The flail rotor is a steel tube, 88.9 × 5 mm, turning at 2,890 rpm. This part is the shaft at its driven end. Datum: the tube's end face, outward.

- A self-aligning bearing, 30 × 62 × 20, sits from 9 to 29 mm.
- A loose spacer, 30.5 mm bore, follows from 29 to 55. A pulley hub with a 30 mm bore and an 8 mm keyway runs from 55 to 83.
- A hollow M12 end screw clamps the hub. Grease comes in through it and must leave at 31.5 mm, into the spacer.
- A fixed sealing lip of 91 mm bore surrounds the rotor's end.

Torque is 36 Nm, or 150 when the clutch slips. The belts pull with about 1.5 kN at 75.5 mm. The shaft must run true with the tube. 120 a year.

A shaft welded into a tube never comes out straight, so I leave 1 mm on the journal, weld first, and then turn it on the whole rotor. That calls for a steel that welds well: S355.

A 78.7 mm plug, 20 long, centres the stub in the tube. Outside it a flange of the tube's own diameter takes the weld and runs inside the sealing lip. A short 38 mm shoulder stops the bearing at 9 mm.

The belts bend the shaft with 1.5 kN × 56.5 mm = 85 Nm at the bearing's middle, or 32 MPa in 30 mm. The bearing's seat is 0.01 over size for a firm fit, and the rest 0.02 under, so spacer and pulley slide on. The shaft ends at 82, 1 mm short of the hub, so the screw clamps the pulley. A 5 mm bore and a 3 mm cross hole carry the grease.

CAD program (CadQuery, mm):

```python
"""Drive stub. Grease runs down its middle and out beside the bearing."""

import cadquery as cq

PITCH = {3: 0.5, 5: 0.8, 6: 1, 8: 1.25, 10: 1.5, 12: 1.75, 14: 2, 20: 1.5, 22: 1.5, 36: 2}
JOURNAL, SLIDE_ON = 0.01, 0.02  # over size under a turning inner ring, k5; under size where a hub or ring slides on, g6
B2206 = (30, 40, 62, 20)
ROTOR_D = 88.9
ROTOR_WALL = 5
ROTOR_HALF = 357
ROTOR_SEAT = 366
GREASE_WAY = 2.5
PULLEY_END = 440
KEY_L = 22
KEY_END = 3
DRIVE_STUB_L = PULLEY_END - 1 - ROTOR_HALF
ROTOR_KEY = (DRIVE_STUB_L - KEY_END - KEY_L, DRIVE_STUB_L - KEY_END)


def turned(*corners):
    """A body of revolution about z through corners (diameter, z); a third number chamfers that corner."""
    spots, points = [cq.Vector(c[0] / 2, c[1]) for c in corners], []
    for k, (c, spot) in enumerate(zip(corners, spots)):
        ways = [(spots[k - 1] - spot).normalized(), (spots[(k + 1) % len(spots)] - spot).normalized()]
        points += [spot + way * c[2] for way in ways] if len(c) == 3 else [spot]
    return cq.Workplane("XZ").polyline(points).close().revolve(360, (0, 0), (0, 1))


def end_hole(d, z, way, depth):
    """A tapped centre hole with its drill's run-out and point."""
    core, floor = round(d - PITCH[d] + 0.01, 1), z + way * (depth + 3 * PITCH[d])
    return turned((0, z), (d, z), (d, z + way * depth), (core, z + way * depth), (core, floor), (0, floor + way * 0.3 * core))


def blind_hole(d, z, way, depth):
    """A drilled hole with its point."""
    return turned((0, z), (d, z), (d, z + way * depth), (0, z + way * (depth + 0.3 * d)))


def key_seat(d, width, depth, z0, z1):
    """DIN 6885 form A, on the +x side of a shaft."""
    return make_key(width, 2 * depth, z1 - z0).translate((d / 2 - depth, 0, (z0 + z1) / 2))


GREASE_Z = ROTOR_SEAT + B2206[3] + GREASE_WAY - ROTOR_HALF


def make_drive_stub_blank():
    """From the tube's end outward, with a tapped centre hole."""
    plug, seat = ROTOR_D - 2 * ROTOR_WALL - 0.2, ROTOR_SEAT - ROTOR_HALF
    past = seat + B2206[3]
    journal, slide_on = B2206[0] + JOURNAL, B2206[0] - SLIDE_ON
    return turned(
        (0, -20),
        (plug, -20, 1),
        (plug, 0),
        (ROTOR_D, 0, 1),
        (ROTOR_D, 6, 0.5),
        (38, 6),
        (38, seat),
        (journal, seat),
        (journal, past - 0.5),
        (slide_on, past),
        (slide_on, DRIVE_STUB_L, 1),
        (0, DRIVE_STUB_L),
    ).cut(end_hole(12, DRIVE_STUB_L, -1, 2 * 12))


def make_key(width, height, length):
    """Along z, its underside at x = 0."""
    return cq.Workplane("YZ").slot2D(length, width, 90).extrude(height)


result = (
    make_drive_stub_blank()
    .cut(key_seat(B2206[0], 8, 4, *ROTOR_KEY))
    .cut(blind_hole(5, DRIVE_STUB_L, -1, DRIVE_STUB_L - GREASE_Z + 3))
    .cut(cq.Workplane("YZ", origin=(0, 0, GREASE_Z)).circle(3 / 2).extrude(B2206[0]))
)
```
